This hub joins a solid rubber tyre to the drive axle of an indoor vehicle. Datum: the face of the axle's spacer ring, measured outward, mm.

- Axle: 25 diameter, with a parallel key 8 x 7 x 28 that stands 3 out of the shaft.
- Spacer ring: 33 outside diameter. The arm's flat face lies 2 behind it and must not be rubbed.
- Tyre: 150 outside diameter, 50 wide, its middle at 28; rubber about 20 thick, bonded on.
- A washer, 37 x 3, and an M20 nut, 10 high, hold the hub. Neither may stand out past the tyre's outer face.
- Wheel load 1.25 kN; drive torque 80 N m at peak, both ways.
- 400 a year.

Steel C45, turned from bar, because the key decides. At 80 N m it pushes with 80/0.0125 = 6.4 kN on about 20 x 3 mm of keyway side, or 107 MPa. Steel takes that in both directions for years; aluminium would have much less in hand.

The rim is 110 mm in diameter and 50 mm wide, from 3 to 53 mm, which leaves 20 mm of rubber. A 44 mm boss touches the spacer, and the rim stays 5 mm from the arm.

The bore is 38 mm long. Outside it a recess 98 mm wide and 15 mm deep takes washer and nut, 13 mm together, so they end inside the tyre's face. Six 20 mm holes through the web save about 0.5 kg.

Rim, recess and bore are turned in one chucking, so the tyre runs true to the axle.

The model, in build123d:

```python
"""Wheel hub. 25 H7 bore with an 8 mm keyway; the tread is bonded to its rim"""

import math
from build123d import *

TRACK = 520
WHEEL_W = 50
RIM_D = 110
ARM_X, ARM_T, ARM_LIP = 184, 46, 3  # inner face, thickness, lip behind the outer bearing
B6205 = (25, 52, 15)
OUTER_BEARING_X = ARM_X + ARM_T - ARM_LIP - B6205[2]
SPACER_L, HUB_L, HUB_BOSS = 5, 38, 44
HUB_X = OUTER_BEARING_X + B6205[2] + SPACER_L
WHEEL_KEY = (8, 7, 28, 4)
UNDER_TOP = (Align.CENTER, Align.CENTER, Align.MAX)


def level(z):
    return Plane.XY.offset(z)


def circle_of(pcd, count=4, first=45):
    return [(pcd / 2 * math.cos(a := math.radians(first + k * 360 / count)), pcd / 2 * math.sin(a)) for k in range(count)]


def bore(face, spots, d, depth):
    """Plain holes into a face."""
    with Locations(*[face.location * Pos(*spot) for spot in spots]):
        Cylinder(d / 2, depth, align=UNDER_TOP, mode=Mode.SUBTRACT)


def block(x, y, z, mode=Mode.ADD):
    """A box between two x, two y and two z."""
    with Locations((sum(x) / 2, sum(y) / 2, sum(z) / 2)):
        Box(abs(x[1] - x[0]), abs(y[1] - y[0]), abs(z[1] - z[0]), mode=mode)


def outline(corners):
    """A polygon; a third number rounds that corner."""
    with BuildSketch() as shape:
        Polygon(*[c[:2] for c in corners], align=None)
        for x, y, r in (c for c in corners if len(c) == 3):
            fillet(shape.vertices().sort_by_distance((x, y, 0))[0], r)
    face = shape.sketch.face()
    return face if face.normal_at().Z > 0 else -face


def turn(profile):
    """Revolves corners (diameter, z) about z; a third number chamfers that corner."""
    corners = []
    for before, (d, z, *edge), after in zip(profile[-1:] + profile[:-1], profile, profile[1:] + profile[:1]):
        here = Vector(d / 2, z)
        corners += [here + (Vector(o[0] / 2, o[1]) - here).normalized() * edge[0] for o in (before, after)] if edge else [here]
    revolve(Plane.XZ * outline([(c.X, c.Y) for c in corners]), Axis.Z)


def keyway_top(key, shaft_d):
    return shaft_d / 2 - key[3] + key[1] + 0.3


def keyway(key, shaft_d, z):
    """A keyway along the +x side of a bore."""
    block((0, keyway_top(key, shaft_d)), (-key[0] / 2, key[0] / 2), z, Mode.SUBTRACT)


RIM_FROM = TRACK / 2 - WHEEL_W / 2 - HUB_X

far = RIM_FROM + WHEEL_W
with BuildPart() as part:
    turn([(B6205[0], 0, 0.5), (HUB_BOSS, 0, 0.5), (HUB_BOSS, RIM_FROM), (RIM_D, RIM_FROM), (RIM_D, far), (RIM_D - 12, far, 0.5), (RIM_D - 12, HUB_L), (B6205[0], HUB_L, 0.5)])
    keyway(WHEEL_KEY, B6205[0], (0, HUB_L))
    bore(level(HUB_L), circle_of(72, 6, 30), 20, HUB_L)

result = part.part
```
